An ultraviolet lamp has to shine into flowing ultrapure water without getting wet. The part wanted is the dry, transparent envelope between them. Datum: the downward-facing shoulder in the gland nut that holds it; depths are below that.

- It must pass 185 nm and 254 nm light.
- The lamp enters from above, is 18 mm across its caps and reaches 206 mm deep.
- The nut's shoulder has a 19.3 mm hole and lies in a 23.6 mm bore.
- A 23 x 3 mm O-ring seals round the outside, centred 7.5 mm deep, in a 28 mm seat.
- Below the seat, the steel neck has a 24 mm bore; the chamber under it has 35 mm.
- The lower end is steadied by a plastic ring with a 17 mm hole, its upper edge 247 mm deep.
- Water outside: 3 bar, 9 bar at proof, 5 to 35 °C.
- 1,000 a year are needed.

Ordinary glass and clear plastics stop 185 nm light, so the sleeve is quartz glass. It starts as drawn tube, 23 mm across with a 1.5 mm wall; one end is closed in the flame, and the piece is annealed to take out the stress this leaves.

The 23 mm outside suits the O-ring. The 20 mm bore leaves 1 mm round the lamp's caps.

Pressure from outside only compresses the tube: 2 x 0.9 x 11.5² / (11.5² - 10²) = 7.4 MPa at proof, which is little for quartz. The closed end is a hemisphere for the same reason. A flat end of that thickness would bend, with 1.24 x 0.9 x 10² / 1.5² = 50 MPa of tension, about where quartz breaks.

The water also pushes the sleeve up, with 0.9 x π x 11.5² = 374 N at proof. The open rim takes that squarely on the nut's shoulder, at 3.7 MPa. With a length of 250 mm, the round tip dips 3 mm into the plastic ring, which centres it.

The part in FreeCAD (millimetres):

```python
"""Quartz sleeve, upright as fitted.

z = 0 is the closed tip; the open rim, at z = 250, meets the nut's shoulder, from which the brief's depths count down.
"""

import FreeCAD as App
import Part
from FreeCAD import Vector

UV_WALL = 1.5
SLEEVE_D = 23
SLEEVE_H = 250


def round_ended_rod(r):
    """Rod along z with a hemispherical lower end."""
    centre = Vector(0, 0, SLEEVE_D / 2)
    rod = Part.makeCylinder(r, SLEEVE_H - SLEEVE_D / 2, centre)
    end = Part.makeSphere(r, centre, Vector(0, 0, 1), -90, 0, 360)
    return rod.fuse(end).removeSplitter()


def make_quartz_sleeve():
    outer = round_ended_rod(SLEEVE_D / 2)
    inner = round_ended_rod(SLEEVE_D / 2 - UV_WALL)
    return outer.cut(inner)


result = make_quartz_sleeve()
Part.show(result)
```
